- Keeps fingers out of the gear mesh of a glass lifter's rotation drive, from the side where the pads are.
- Datum: the hub's axis, with depths measured from the pad lips.
- The pinion's axis is 190 mm below the hub. The pinion is 84 mm across and starts at depth 118 mm.
- A round plate of 160 mm radius turns about the hub, at depths from 107 to 117 mm.
- The large gear, of 156 mm radius, turns right behind that plate. A fixed strip runs round both gears at depths from 120 to 141 mm, 158 mm from the hub's axis and 46 mm from the pinion's, with straights between.
- Square tubes sweep past in front, up to depth 107.4 mm.
- Two posts end at depth 114 mm, 222 mm below the hub and 58 mm to each side; they take M4 screws.
- Load: knocks by hand. Rain.
- 40 a year.

There are only 10.6 mm between the sweeping tubes and the pinion, so the cover has to be one flat sheet. Mild steel of 3.04 mm, set on the posts, lies at depths from 111 to 114 mm. That leaves 3.6 mm to the tubes and 4 mm to the pinion.

The turning plate occupies the same depth. The cover's upper edge is therefore an arc of 163 mm radius, which follows the plate's rim with a 3 mm gap, too small for a finger. The sheet is 210 mm wide, 63 mm more than the pinion on each side, and ends 240 mm below the hub, past the lowest tooth.

The width keeps fingers out at the sides. With a sheet of 140 mm, a gap would stay open beyond each side edge between the plate's rim and the strip round the gears, 26 mm wide at the cover's edge, and a finger put in there would reach the mesh, 48 mm away. At 210 mm about 4 mm of that gap is left, too small for a finger. The lower corners have a radius of 60 mm, so that the cover ends 246 mm from the hub's axis, clear of the hoses that turn with the tubes.

The screws are countersunk: a 4 mm high cap head would strike the tubes. The laser cuts the outline, and the holes are then sunk. Zinc plating comes last, against the rain.

The model, in build123d:

```python
"""Guard cover. The origin is on the hub's axis, with y up; z = 0 is the face toward the pads, at depth 111 mm, and z runs toward the pinion."""

from collections import namedtuple
from build123d import *

THIN = 3.04
CLEAR = {3: 3.4, 4: 4.5, 5: 5.5, 6: 6.6, 8: 9, 10: 11}
CENTRE_D = 320
COVER_W = 210  # it leaves no way in for a finger between the plate's rim and the strip round the gears
COVER_DROP = 240
COVER_POSTS = ((-58, -222), (58, -222))
Z = Vector(0, 0, 1)
CUT = Mode.SUBTRACT
Drilling = namedtuple("Drilling", "at along d depth tap tap_depth sink ream", defaults=(0, 0, 0, False))


def plain(at, along, d, depth, sink=0):
    return Drilling(Vector(at), Vector(along), d, depth, sink=sink)


def pilot(d):
    return round(round(2 * d) / 2 - (0.5 if d > 13 else 0.2), 1)


def countersunk(at, along, size, depth):
    return plain(at, along, CLEAR[size], depth, sink=round(2.24 * size, 1))


def spin(profile, plane=Plane.XY, mode=Mode.ADD):
    """Revolves (diameter, z) corners about the plane's normal."""
    with BuildSketch(Plane(plane.origin, plane.x_dir, -plane.y_dir), mode=Mode.PRIVATE) as section:
        Polygon(*[(d / 2, z) for d, z in profile], align=None)
    revolve(section.sketch, Axis(plane.origin, plane.z_dir), mode=mode)


def drill(holes):
    for hole in holes:
        mouth = [(hole.d, 0)]
        if hole.tap:
            mouth = [(hole.d, hole.tap_depth), (hole.tap, hole.tap_depth), (hole.tap, 0)]
        if hole.sink:
            mouth = [(hole.d, (hole.sink - hole.d) / 2), (hole.sink, 0)]
        d = pilot(hole.d) if hole.ream else hole.d
        if hole.ream:
            mouth = [(hole.d, hole.depth), *mouth]
        spin([(0, 0), (0, hole.depth + 0.3 * d), (d, hole.depth), *mouth], Plane(hole.at, z_dir=hole.along), CUT)


def guard_cover_outline():
    with BuildSketch() as outline:
        with Locations((0, -COVER_DROP)):
            Rectangle(COVER_W, COVER_DROP / 2, align=(Align.CENTER, Align.MIN))
        Circle(CENTRE_D / 2 + 3, mode=CUT)
        fillet(outline.vertices().group_by(Axis.Y)[0], 60)  # clear of the hoses that turn with the tubes
        fillet(outline.vertices().group_by(Axis.Y)[-1], 4)
    return outline.sketch


GUARD_COVER_HOLES = [countersunk((*p, 0), Z, 4, THIN + 1) for p in COVER_POSTS]
outline = guard_cover_outline()
thickness = THIN
holes = GUARD_COVER_HOLES

with BuildPart() as part:
    extrude(outline, thickness)
    drill(holes)

result = part.part
```
